- Housing of a small hand control that hangs on an instrument rack and is taken down to fire a laser shot.
- The front is closed by a flat 3 mm metal lid that carries two toggle switches and two push buttons. They reach up to 16 mm behind it. The red button, which fires the shot, stands 9 mm in front of it.
- A 9 mm cable enters at the top through an M16 x 1.5 gland with a 22 mm lock nut inside.
- It hangs on a fixed peg: head 12 mm across and 2.7 thick, behind it a neck 6 mm across and 3.6 long. It must lift off with one hand.
- Low voltage only. It will be dropped now and then.
- Keep it within 90 x 105 x 45 mm.
- Six a year.

Six a year rules out a mould, and this shape has bosses, a keyhole and a side hole in one box. I have it sintered in PA12, which is tough enough to be dropped and needs no draft, and dyed black.

It is 78 x 92 x 36 mm with 3 mm walls, a size that sits in one hand. Inside it is 33 mm deep. The gland's nut is 25.4 mm over its corners, so the cable hole sits at mid-depth in the top wall, and the switches still have 17 mm behind them.

The back wall has a keyhole: a 13 mm hole passes the peg's head, and a 6.6 mm slot above it drops over the neck. The 3 mm wall fits the 3.6 mm neck with a little play.

Four 9 mm posts stand in the corners, each with a 2.3 mm hole 12 mm deep, so self-tapping screws hold the lid without inserts.

Nothing on the case guards the red button. It stands 9 mm proud of the lid, so without a guard a fall on its face can fire a shot while the laser is charged. I ask the lid's designer for a fixed collar round that button, 10 mm high, 13 mm inside and 16 mm outside: a fingertip still reaches the button, a flat floor stops 1 mm short of it. An ordinary socket for the button's nut doesn't go into 13 mm, so the collar takes the nut's place: its floor, 3 mm thick, is tapped M7 x 0.75 and screws onto the button's own thread, with thread lock. The control isn't to be used without it. The collar lies wholly in front of the lid, so the case needs nothing for it, and the model below shows only the case.

CAD program (CadQuery, mm):

```python
"""Pendant case, drawn lying on its back: +y is its top as it hangs, +z its open front. The origin is the middle of the back's outside."""

import cadquery as cq

SIDES = (-1, 1)  # both ways along x or y

PENDANT_AT = (585, 1562)
PENDANT = (78, 92, 36)
PENDANT_WALL = 3
HOOK_AT = (585, 1588)
GLAND_HOLE = 16.5

PENDANT_SCREWS = [(i * (PENDANT[0] / 2 - 6), j * (PENDANT[1] / 2 - 6)) for i in SIDES for j in SIDES]
KEYHOLE = (HOOK_AT[0] - PENDANT_AT[0], HOOK_AT[1] - PENDANT_AT[1])

w, h, deep = PENDANT[0] / 2, PENDANT[1] / 2, PENDANT[2]

cavity = (
    cq.Workplane("XY", origin=(0, 0, PENDANT_WALL))
    .box(2 * (w - PENDANT_WALL), 2 * (h - PENDANT_WALL), deep, centered=(True, True, False))
    .edges("|Z")
    .fillet(3)
)
posts = cq.Workplane("XY").pushPoints(PENDANT_SCREWS).circle(9 / 2).extrude(deep)

case = (
    cq.Workplane("XY")
    .box(2 * w, 2 * h, deep, centered=(True, True, False))
    .edges("|Z")
    .fillet(6)
    .cut(cavity)
    .union(posts)
    .copyWorkplane(cq.Workplane("XY", origin=(0, 0, deep)))
    .pushPoints(PENDANT_SCREWS)
    .hole(2.3, 12)
)

gland = cq.Workplane("XZ", origin=(0, h, deep / 2)).circle(GLAND_HOLE / 2).extrude(PENDANT_WALL)
case = case.cut(gland)

# keyhole
keyhole = (
    cq.Workplane("XY")
    .center(KEYHOLE[0], KEYHOLE[1] - (0.3 + 12) / 2)
    .slot2D(12 - 0.3 + 2 * 3.3, 2 * 3.3, 90)
    .extrude(PENDANT_WALL)
)
keyhole_entry = cq.Workplane("XY").center(KEYHOLE[0], KEYHOLE[1] - 12).circle(13 / 2).extrude(PENDANT_WALL)
case = case.cut(keyhole).cut(keyhole_entry)

result = case
```
